We need the pinion between a planetary reducer and the wheel gear of a rail robot's drive. The reducer's shaft is 14 mm for the first 28 mm from its tip, then steps up to 17 mm; its 5 × 5 × 20 key lies 3 to 23 mm from the shaft's tip. The mating gear has 40 teeth of module 2, is 16 mm wide and starts level with the tip; the shafts are 60 mm apart. The reducer's face stands 30 mm from the tip. The whole drive unit is put in, pinion already fitted, through a 50 mm hole in a plate whose near face is 22.3 mm from the tip. Peak torque is 25.4 N m, half of that continuously, at 300 rpm and in both directions. The gears are greased and guarded, though dust will find them. The pinion mustn't creep along the shaft. Quantity: 80 a year.

Centres of 60 mm and a 40-tooth gear of module 2 leave 20 teeth for the pinion. Its 44 mm outside diameter passes the 50 mm hole. At peak the teeth carry 25.4/0.020 = 1,270 N, and bending is about 1,270/(16 × 2 × 0.32) = 124 MPa. Since the load reverses and dust wears the flanks, I use 42CrMo4 with hardened teeth, turned and then hobbed.

The toothed part is 16 mm wide, like its mate. A 30 mm hub behind it brings the length to 28 mm, so the whole key is covered, the hub's end meets the shaft's 17 mm step and 2 mm remain to the reducer's face. The keyway is broached 5 mm wide and 2.3 mm deep. An M5 set screw in the hub, 22 mm from the tip and at right angles to the key, stops it creeping. The bore is ground after hardening.

CAD program (build123d, mm):

```python
"""Pinion."""

import math
from build123d import *

Y = Vector(0, 1, 0)
Z = Vector(0, 0, 1)
EDGE = 0.5  # lead-in on every turned corner
CLEAR = {3: 3.4, 4: 4.5, 5: 5.5, 6: 6.6, 8: 9, 10: 11}  # clearance holes, ISO 273 medium
THIN = 1.52
THICK = 3.04
PLATE = 12.7
CHAIN_PLATE = 1.55
CHAIN_X = 43.5
START_POST_D = 10
START_SEAT = 16
START_POST_L = START_SEAT + CHAIN_PLATE
PLATE_OUT = 135
PLATE_IN = PLATE_OUT - PLATE
GUIDE_D = 26
GUIDE_L = 30
GUIDE_PIN = 10
HANGER_Z = -126
WHEEL_W = 28
WHEEL_D = 58
TYRE_W = 19
HUB_D = 54
SPIGOT_D = 28
SPROCKET_W = 7
SPROCKET_D = 78
SPROCKET_X = CHAIN_X - SPROCKET_W / 2
HUB_SPIGOT = 11
MODULE, GEAR_TEETH, PINION_TEETH, GEAR_X, GEAR_W, BACKLASH = 2, 40, 20, 100, 16, 0.12
GEAR_D, PINION_D, PINION_L, PINION_HUB, PINION_SCREW_Z = MODULE * (GEAR_TEETH + 2), MODULE * (PINION_TEETH + 2), 28, 30, 22
SEAT = {"608": 21.94, "6002": 31.98, "6004": 41.98, "6805": 36.98}  # seats of the outer rings: N7 in metal, tighter in acetal
CIRCLIPS = {8: (7.6, 0.8, 0.9), 15: (14.3, 1, 1.1), 20: (19, 1.2, 1.3), 25: (23.9, 1.2, 1.3)}  # DIN 471: groove, thickness, groove width
BEARING_SUNK = 3
AXLE_SPIGOT = 16
CROSS_SHAFT = 20
SHAFT_SHOULDER = 84
SPACER_D = 26
SHAFT_BAR = 23.812  # stock bar
AXLE_THREAD, AXLE_THREAD_L, WHEEL_FLOAT = 12, 17, 0.3
HOUSING_BORE = 37
PINION_KEY = (5, 20, 3, 2.3)
ROLLER_D = 32
ROLLER_W = 20
FORK_W = 34
PIN_D, PIN_HEAD = 8, 1.5
SWIVEL_H = 44
CLEVIS_D = 38
CLEVIS_TOP = SWIVEL_H + 42
DRIVE_SHAFT = 14
POT_D = 50
POT_BORE = 36
POT_L = 63
POT_ROOF = 5
POT_FLANGE = (66, 6)
POT_RING, POT_TOP_RING, POT_RING_SEAT = (37, 2), (22, 2), 1.55  # O-rings, squeezed 22%
HOOD_TOP = -132
TRAY_Z = -452
FLOOR_Z, ROOF_Z = TRAY_Z + THIN, HOOD_TOP - THIN
SLEEVE_L = 14
WINDOW_D = 100
WINDOW_L = 19.5
WINDOW_LIP = 3
GLASS_VIEW = 88
WINDOW_RING = 106
GLASS_D = 95
GLASS_T = 5
GASKET_FITTED = 1.6
PAN_MODULE = 1
PAN_TEETH = 60
PAN_PINION_TEETH = 20
PAN_FACE = 6
PAN_DROP = 23
PAN_FLANGE = (80, 6)
PAN_BODY = 50
PAN_GEAR_L = 24.5
SPINDLE_BORE = 10
SPINDLE_FLANGE = (46, 7.5)
SPINDLE_SHOULDER = (28, 1.5)
PAN_Z, PAN_TOP = TRAY_Z - PAN_DROP, FLOOR_Z + THICK + PAN_FLANGE[1]
YOKE_Z = PAN_Z - SPINDLE_FLANGE[1] - SPINDLE_SHOULDER[1]
WORM_SHAFT = 6
TILT_FLANGE = (30, 2.5)
TILT_SPIGOT = 12
TRUNNION_D = 12
TRUNNION_BORE = 8
TILT_NECK = (16, 4.9)


def groove(d):
    """The step of a DIN 471 circlip groove in a shaft of d."""
    return CIRCLIPS[d][0], CIRCLIPS[d][2]


def twin_seats(length):
    """The steps of a bore with a 6002 bearing in each end."""
    return [(SEAT["6002"], 12), (SPIGOT_D, length - 21), (SEAT["6002"], 9)]


WHEEL_STEPS = [(WHEEL_D, TYRE_W + 2), (HUB_D, WHEEL_W - TYRE_W - 2)]
TURNED = {
    "start post": ([(START_POST_D, START_POST_L)], [(CLEAR[4], START_POST_L)]),
    "axle": ([(15, 1.9 - WHEEL_FLOAT), groove(15), (15, 25 + WHEEL_FLOAT), (19.6, 63), (20, 13), (26, PLATE_IN - GEAR_X - GEAR_W), (AXLE_SPIGOT - 0.03, 12), (9.4, 3.15), (AXLE_THREAD, AXLE_THREAD_L)], []),
    "drive wheel": (WHEEL_STEPS, [(SEAT["6002"], 12), (SPIGOT_D, 16)]),
    "idle wheel": (WHEEL_STEPS, twin_seats(WHEEL_W)),
    "wheel gear": ([(SPIGOT_D - 0.04, HUB_SPIGOT), (HUB_D, GEAR_X - SPROCKET_X - SPROCKET_W), (GEAR_D, GEAR_W)], [(23, 32), (HOUSING_BORE, 36), (SEAT["6004"], 12)]),
    "sprocket": ([(SPROCKET_D, SPROCKET_W)], [(SPIGOT_D, SPROCKET_W)]),
    "cross gear": ([(GEAR_D, GEAR_W)], [(CROSS_SHAFT, GEAR_W)]),
    "pinion": ([(PINION_D, GEAR_W), (PINION_HUB, PINION_L - GEAR_W)], [(DRIVE_SHAFT, PINION_L)]),
    "cross shaft": ([(19.98, 1.7), groove(20), (19.98, 19), (20, 13), (SHAFT_BAR, 2 * SHAFT_SHOULDER), (20, 13), (19.98, 19), groove(20), (19.98, 1.7)], []),
    "shaft spacer": ([(SPACER_D, GEAR_X - SHAFT_SHOULDER - 12)], [(20.2, GEAR_X - SHAFT_SHOULDER - 12)]),
    "guide roller": ([(GUIDE_D, GUIDE_L - 0.5)], [(GUIDE_PIN + 0.2, GUIDE_L - 0.5)]),
    "pressure roller": ([(ROLLER_D, ROLLER_W)], [(SEAT["608"], 7), (18, 6), (SEAT["608"], 7)]),
    "pin": ([(11, PIN_HEAD), (PIN_D - 0.04, FORK_W + 0.1), groove(PIN_D), (PIN_D - 0.04, 1.1)], []),
    "swivel housing": ([(70, 5), (42, SWIVEL_H - 5)], twin_seats(SWIVEL_H)),
    "clevis": ([(15, 1.4), groove(15), (15, SWIVEL_H - BEARING_SUNK), (20, 1), (CLEVIS_D, CLEVIS_TOP - SWIVEL_H - 1)], []),
    "terminal pot": ([POT_FLANGE, (POT_D, POT_L - POT_FLANGE[1])], [(POT_RING[0] + 2 * POT_RING[1], POT_RING_SEAT), (POT_BORE, POT_L - POT_ROOF - POT_RING_SEAT),
                                                                   (20.5, POT_ROOF - POT_RING_SEAT), (POT_TOP_RING[0] + 2 * POT_TOP_RING[1], POT_RING_SEAT)]),
    "hanger pad": ([(25, HANGER_Z - ROOF_Z)], [(CLEAR[10], HANGER_Z - ROOF_Z)]),
    "screw sleeve": ([(9, SLEEVE_L)], [(CLEAR[5], SLEEVE_L)]),
    "window ring": ([(WINDOW_D - 0.4, WINDOW_LIP), (WINDOW_RING, WINDOW_L)], [(GLASS_VIEW, WINDOW_LIP + WINDOW_L - GLASS_T), (GLASS_D + 0.4, GLASS_T)]),
    "window spacer": ([(8, WINDOW_L + GASKET_FITTED)], [(CLEAR[4], WINDOW_L + GASKET_FITTED)]),
    "pan housing": ([(PAN_BODY, FLOOR_Z + THICK - PAN_Z), PAN_FLANGE], [(SEAT["6805"], 7), (33, PAN_TOP - PAN_Z - 14), (SEAT["6805"], 7)]),
    "pan spindle": ([SPINDLE_FLANGE, SPINDLE_SHOULDER, (25, PAN_TOP - PAN_Z + PAN_GEAR_L), groove(25), (25, 2.2)], [(SPINDLE_BORE, PAN_TOP - YOKE_Z + PAN_GEAR_L + 3.5)]),
    "pan gear": ([(28.5, 2), (38, PAN_GEAR_L - PAN_FACE - 2), (PAN_MODULE * (PAN_TEETH + 2), PAN_FACE)], [(25.03, PAN_GEAR_L)]),
    "pan pinion": ([(PAN_MODULE * (PAN_PINION_TEETH + 2), PAN_FACE), (16, 6)], [(WORM_SHAFT, PAN_FACE + 6)]),
    "tilt hub": ([(TILT_SPIGOT - 0.1, 3), TILT_FLANGE, TILT_NECK], [(5, 3 + TILT_FLANGE[1] + TILT_NECK[1])]),
    "trunnion": ([(TILT_SPIGOT - 0.1, 3), TILT_FLANGE, (TILT_NECK[0], 4.1), (TRUNNION_D - 0.05, 6.5)], [(TRUNNION_BORE, 16.1)]),
}


def corners(steps, way, edge=EDGE):
    """Corners (radius, z) of a run of steps, with its ends and proud corners broken; way is 1 outside and -1 in a bore. Grooves keep sharp edges."""
    points, z = [], 0
    for n, (d, length) in enumerate(steps):
        for end, m in ((0, n - 1), (1, n + 1)):
            outer = not 0 <= m < len(steps)
            drop = edge if outer else way * (d - steps[m][0]) / 2
            grooved = not outer and 0 < m < len(steps) - 1 and steps[m][1] < 3.5 and way * (steps[2 * m - n][0] - d) >= 0
            cut = 0 if grooved or drop < edge else edge
            spot = [(d / 2 - way * cut, z + end * length), (d / 2, z + (length - cut if end else cut))][:2 if cut else 1]
            points += spot[::-1] if end else spot
        z += length
    return points


def turned(name):
    """The half section of a turned piece, on the XZ plane."""
    outside, bore = TURNED[name]
    inside = corners(bore, -1) if bore else [(0, 0), (0, length_of(name))]
    with BuildSketch(Plane.XZ) as section:
        Polygon(*corners(outside, 1), *inside[::-1], align=None)
    return section.sketch


def length_of(name):
    return sum(length for _, length in TURNED[name][0])


def polar(r, angle):
    return r * math.cos(angle), r * math.sin(angle)


def drilled(d, depth, spots, axis=Z):
    """Holes that start at the spots and run depth against axis."""
    hole = Solid.make_cylinder(d / 2, depth)
    return [Plane(Vector(*spot), z_dir=-axis).location * hole for spot in spots]


def tooth_gaps(module, teeth, backlash):
    """The gaps of a 20 degree involute gear that has a tooth on +x."""
    pitch = module * teeth / 2
    base, root, tip = pitch * math.cos(math.radians(20)), pitch - 1.25 * module, pitch + 1.15 * module
    involute = lambda r: math.tan(math.acos(base / r)) - math.acos(base / r)
    half = lambda r: (math.pi * module / 2 + backlash) / 2 / pitch + involute(max(r, base)) - involute(pitch)
    start = max(base, root + 0.2 * module)
    flank = [polar(r, half(r)) for r in (start, pitch, tip)]
    floor = polar(root, 0.8 * half(root))
    other = lambda p: (p[0], -p[1])
    with BuildSketch() as gap:
        with BuildLine():
            Polyline(other(flank[0]), other(floor), floor, flank[0])
            ThreePointArc(*flank)
            Line(flank[2], other(flank[2]))
            ThreePointArc(*map(other, flank[::-1]))
        make_face()
    with BuildSketch() as gaps:
        with PolarLocations(0, teeth, 180 / teeth):
            add(gap.sketch)
    return gaps.sketch


def keyway(bore, key):
    """A hub's keyway, toward +x."""
    with BuildSketch() as slot:
        Rectangle(bore / 2 + key[3], key[0], align=(Align.MIN, Align.CENTER))
    return slot.sketch


with BuildPart() as pinion:
    revolve(turned("pinion"), Axis.Z)
    extrude(tooth_gaps(MODULE, PINION_TEETH, BACKLASH), GEAR_W, dir=Z, mode=Mode.SUBTRACT)
    extrude(keyway(DRIVE_SHAFT, PINION_KEY), PINION_L, mode=Mode.SUBTRACT)
    add(drilled(5, PINION_HUB / 2, [(0, PINION_HUB / 2, PINION_SCREW_Z)], Y), mode=Mode.SUBTRACT)

result = pinion.part
```
